Design the gear that drives one of two upright racks on a lifting head.

**Rack:** module 2, 20° pressure angle, 19.05 mm wide. Its pitch line is 40 mm from the shaft's axis.

**Shaft:** 25 mm, h7, with an 8 x 7 x 32 mm parallel key sunk 4 mm. Take the rack's mid-width as the datum along the shaft: the key is centred 8 mm outward from it. A bearing plate stands 50 mm inward, and at one of the two gears the shaft ends 35 mm outward. Both gears are keyed to this one shaft with their keyways in line, and the teeth of the two racks stand level. The gear must not creep along the shaft.

**Load:** 1,110 N at the teeth in normal lifting, and up to 6,580 N if the head jams at this rack alone and the motor gives its peak. It turns both ways at up to 150 rpm.

The air is damp and the mesh is only lightly greased. Sixty gears a year.

A 40 mm pitch radius at module 2 means 40 teeth. The toothed part is 22 mm wide, so it overlaps the rack by about 1.5 mm on each side and small errors along the shaft cost no contact.

The tooth stress counts only the rack's 19.05 mm. With a form factor of 0.39, 1,110 / (19.05 x 2 x 0.39) = 75 MPa in work, which plain C45 carries. A jam at peak gives 440 MPa and may bend teeth, so the drive needs a torque limit.

A 50 mm hub on the outward side brings the length to 38 mm, enough to cover the whole 32 mm key. The key alone would leave the gear free to creep, so an M6 set screw through the hub holds it on the shaft. Its radial hole is tapped through to the bore, 8 mm from the teeth and a quarter turn from the keyway, so the screw bears on the shaft and not on the key.

The blank is turned, hobbed, broached for the keyway, then drilled and tapped. The broach is lined up on a tooth, so that both gears meet their level racks alike; a keyway at random could put one mesh out by up to half a pitch, 3.14 mm. The tooth gaps are cut 0.15 mm wide of nominal, so the mesh runs free. Nickel plating resists the damp.

The part in build123d (millimetres):

```python
"""Pinion. Involute teeth; a tooth stands on +X, and another on the keyway at +Y.

Z = 0 is the toothed end, 11 mm inward of the rack's mid-width; Z points outward along the shaft.
"""

import math
from collections import defaultdict
from build123d import *

ON_BASE = (Align.CENTER, Align.CENTER, Align.MIN)
BORE = 25
KEY_W = 8
KEY_ROOM = 3.3
MODULE, PINION_TEETH, PINION_W, PINION_HUB_D, PINION_L, BACKLASH = 2, 40, 22, 50, 38, 0.15
PINION_R = MODULE * PINION_TEETH / 2

class SetScrewHole:
    """M6 from the hub's outside through to the bore, midway along the hub and a quarter turn from the keyway."""
    at, along = Vector(PINION_HUB_D / 2, 0, (PINION_W + PINION_L) / 2), Vector(-1, 0, 0)
    d, depth, pitch = 6, 14, 1


HOLES = defaultdict(list, {"Pinion": [SetScrewHole]})


def tap_drill(hole):
    """Diameter and depth of the drilled hole under a thread."""
    return round(hole.d - hole.pitch + 0.01, 1), hole.depth + 2 * hole.pitch


def screw_holes(piece):
    """Cuts the piece's hole series into the part that is being built."""
    cutters = []
    for hole in HOLES[piece]:
        mouth = Plane(hole.at, z_dir=hole.along)
        cutters.append(Solid.make_cylinder(hole.d / 2, hole.depth, mouth))
        if hole.pitch:
            d, depth = tap_drill(hole)
            cutters.append(Solid.make_cylinder(d / 2, depth, mouth))
    if cutters:
        add(cutters, mode=Mode.SUBTRACT)


def block(width, height, start, end, x=0, y=0, mode=Mode.ADD):
    """A rectangular boss or pocket along Z."""
    with Locations((x, y, start)):
        Box(width, height, end - start, align=ON_BASE, mode=mode)


def boss(d, start, end, x=0, y=0, mode=Mode.ADD, plane=Plane.XY):
    """A round boss or bore along the plane's normal."""
    with Locations(plane.location * Pos(x, y, start)):
        Cylinder(d / 2, end - start, align=ON_BASE, mode=mode)


def keyed_bore(start, end):
    """Bore 25 H7 with a DIN 6885 keyway toward +Y."""
    boss(BORE, start, end, mode=Mode.SUBTRACT)
    block(KEY_W, BORE / 2 + KEY_ROOM, start, end, y=(BORE / 2 + KEY_ROOM) / 2, mode=Mode.SUBTRACT)


def revolved(piece, profile):
    """A round piece from its half section (radius, z), with its holes."""
    with BuildPart() as body:
        with BuildSketch(Plane.XZ):
            Polygon(*profile, align=None)
        revolve(axis=Axis.Z)
        screw_holes(piece)
    return body.part


PINION_PROFILE = [(BORE / 2 + 0.5, 0), (PINION_R + MODULE, 0), (PINION_R + MODULE, PINION_W), (PINION_HUB_D / 2, PINION_W), (PINION_HUB_D / 2, PINION_L - 1), (PINION_HUB_D / 2 - 1, PINION_L),
                  (BORE / 2 + 0.5, PINION_L), (BORE / 2, PINION_L - 0.5), (BORE / 2, 0.5)]
PRESSURE_ANGLE = math.radians(20)

base, root = PINION_R * math.cos(PRESSURE_ANGLE), PINION_R - 1.25 * MODULE

def flank(r):
    pressure = math.acos(min(base / r, 1))
    half_gap = (math.pi * MODULE / 2 + BACKLASH) / (2 * PINION_R) + math.tan(pressure) - pressure - math.tan(PRESSURE_ANGLE) + PRESSURE_ANGLE
    return r * math.cos(half_gap), r * math.sin(half_gap)

upper = [flank(r) for r in (root, PINION_R, PINION_R + 1.1 * MODULE)]
lower = [(x, -y) for x, y in upper]
with BuildSketch() as gap:
    with BuildLine():
        ThreePointArc(*lower)
        Line(lower[2], upper[2])
        ThreePointArc(*upper[::-1])
        Line(upper[0], lower[0])
    make_face()
with BuildPart() as pinion:
    add(revolved("Pinion", PINION_PROFILE))
    with BuildSketch():
        with PolarLocations(0, PINION_TEETH, start_angle=180 / PINION_TEETH):
            add(gap.sketch)
    extrude(amount=PINION_W, mode=Mode.SUBTRACT)
    keyed_bore(0, PINION_L)

result = pinion.part
```
